We need an upright to hold a multispectral camera beside the mast of a crop rover. One per rover, 100 a year, outdoors.

Datum: the top of a 3 mm metal shelf, z = 0, at a 3.4 mm hole that a single M3 screw passes from below; y points away from the mast. The camera is 60 wide, 45 high and 30 deep and weighs about 115 g. It looks along y. Its flat back lies in the plane y = 3, with two M3 threads 8 mm deep, one above the other, at z 52 and 82.

On the other side the head of an emergency stop button comes to y = -7.5, up to z 31, and fingers must get round it. A branch can push the camera with 15 N at its middle, 9 mm to one side of the threads. Stray reflections near the lenses are unwelcome.

Fingers need room round the stop button, so the post should be slim. A piece of 8 x 6 mm aluminium bar, set with its 6 mm across, leaves 4.5 mm to the button's head. It is sawn to 98 mm, drilled and tapped, and anodised black against weather and glare. At a hundred a year nothing simpler exists.

Two 3.4 mm cross holes at z 52 and 82 let the camera's screws come from behind. The foot has an M3 thread 8 mm deep for the shelf's screw.

The branch's 15 N at z 67 makes 1.0 N m at the foot. The bar sees about 22 MPa there, with the tapped hole taken off. The joint stays closed if the screw pulls 1000 N mm / 1 mm = 1 kN, the 1 mm being a sixth of the bar's 6, and an M3 at 1 N m gives about 1.7 kN.

With one screw, only friction stops the post turning, so the thread needs locking.

The model, in CadQuery:

```python
"""Camera post."""

import cadquery as cq

SIDES = (-1, 1)
M3_CLEAR = 3.4
SHELF_Z = 177
CAMERA_POST = (8, 6)
CAMERA_POST_TOP = 275
MULTI_Z = 244
MULTI_HOLES, POST_TAP = 30, 8

post = (
    cq.Workplane("XY")
    .box(*CAMERA_POST, CAMERA_POST_TOP - SHELF_Z, centered=(True, True, False))
    .faces("<Z")
    .workplane(origin=(0, 0, 0))
    .hole(3, POST_TAP)
    .faces("<Z")
    .workplane(origin=(0, 0, 0))
    .hole(2.5, POST_TAP + 2)
    .faces(">Y")
    .workplane(origin=(0, 0, MULTI_Z - SHELF_Z))
    .pushPoints([(0, side * MULTI_HOLES / 2) for side in SIDES])
    .hole(M3_CLEAR)
)

result = post
```
